On top of a robot's mast this bracket carries a tablet holder that tilts 15 degrees up and 10 back, and is then clamped by hand tool. From the centre of the mast cap's top face, the cap offers four M5 threads at x ±27, y ±10, and a cable comes up at x 15, in a snap bush made for a 12 mm hole. The holder has two ears with inner faces 80 mm apart. They turn on M5 shoulder screws 19.65 mm above the cap, each held by a lock nut on the inside of the bracket, and the left ear has an arc slot of 20 mm radius for an M5 clamp screw. A finger pressing the tablet's top edge, 140 mm above the pivot, brings 20 N. Indoors; 400 a year.

The holder wants two parallel ears and the cap a flat foot, so this is a channel: 3.04 mm S355, laser-cut, with two bends. The pivot holes are drilled after bending, so that they line up.

Only one side clamps. The left ear's face is at x 40, touching the holder, and carries a self-clinching M5 nut 20 mm above the pivot. The right ear stands 1 mm back. If both ears touched, bending tolerance would make the holder jam or leave a gap for the screw to pull shut.

A 20 N touch makes 2.8 N·m, or 140 N at the clamp's radius. At a friction of 0.15 that takes some 930 N of clamping, easy for an M5. The ears are 36 mm wide up to the pivot and taper to a rounded top just above the nut, which takes the sharp corners away from the user's hands.

The part in build123d (millimetres):

```python
"""Tilt base. A channel on the mast cap. The holder is clamped to its left ear; the right one stands back, so that no ear is drawn across a gap."""

from build123d import *

CUT, KEEP = Mode.SUBTRACT, Mode.INTERSECT
HANG = (Align.CENTER, Align.CENTER, Align.MAX)
CLEAR = {3: 3.4, 4: 4.5, 5: 5.5, 6: 6.6, 8: 9}  # clearance holes
CLINCH = {4: 5.4, 5: 6.4, 6: 8.7}  # holes for self-clinching nuts
PLATE, PLATE_R = 3.04, 4
THICK = 6.35
MAST_TOP = 1260
CAP_TOP = MAST_TOP + THICK
TILT_W, TILT_D, TILT_PLAY, TILT_CABLE_X, TILT_CABLE_D = 80, 36, 1, 15, 12
TILT_SCREWS = [(x, y) for x in (-27, 27) for y in (-10, 10)]
PIVOT_Z = 1286
PIVOT_HOLE = 5.1
CLAMP_R = 20


def holes(plane, points, d, depth=None):
    """Drills into the part that is being built: right through, or so deep below the plane."""
    with Locations(plane), Locations(*points):
        Cylinder(d / 2, depth or 2000, align=HANG if depth else (Align.CENTER,) * 3, mode=CUT)


def bent(points, t, r):
    """The section of a bent strip: one face runs through the points, and the metal lies to its left."""
    line = [Vector(*q) for q in points]
    ways = [(b - a).normalized() for a, b in zip(line, line[1:])]
    lefts = [Vector(-w.Y, w.X) for w in ways]
    other = [q + (a + b) * (t / (1 + a.dot(b))) for q, a, b in zip(line, [lefts[0], *lefts], [*lefts, lefts[-1]])]
    with BuildSketch() as s:
        Polygon(*[(q.X, q.Y) for q in line + other[::-1]], align=None)
        for k in range(1, len(line) - 1):
            outer, inner = (line[k], other[k]) if ways[k - 1].cross(ways[k]).Z > 0 else (other[k], line[k])
            fillet(s.vertices().sort_by_distance(inner)[0], r)
            fillet(s.vertices().sort_by_distance(outer)[0], r + t)
    return s.sketch


z, left, right, half = PIVOT_Z - CAP_TOP, TILT_W / 2, TILT_PLAY - TILT_W / 2, TILT_D / 2
top = z + CLAMP_R + 10
with BuildPart() as p:
    extrude(Plane.XZ * bent([(right, top), (right, 0), (left, 0), (left, top)], PLATE, PLATE_R), half, both=True)
    with BuildSketch(Plane.YZ) as ear:
        Polygon((-half, 0), (half, 0), (half, z), (7, top), (-7, top), (-half, z), align=None)
        fillet(ear.vertices().group_by(Axis.Y)[-1], 8)
    extrude(amount=TILT_W, both=True, mode=KEEP)
    holes(Plane.YZ, [(0, z)], PIVOT_HOLE)
    holes(Plane.YZ.offset(left), [(0, z + CLAMP_R)], CLINCH[5], PLATE)
    holes(Plane.XY.offset(PLATE), TILT_SCREWS, CLEAR[5], PLATE)
    holes(Plane.XY, [(TILT_CABLE_X, 0)], TILT_CABLE_D)

result = p.part
```
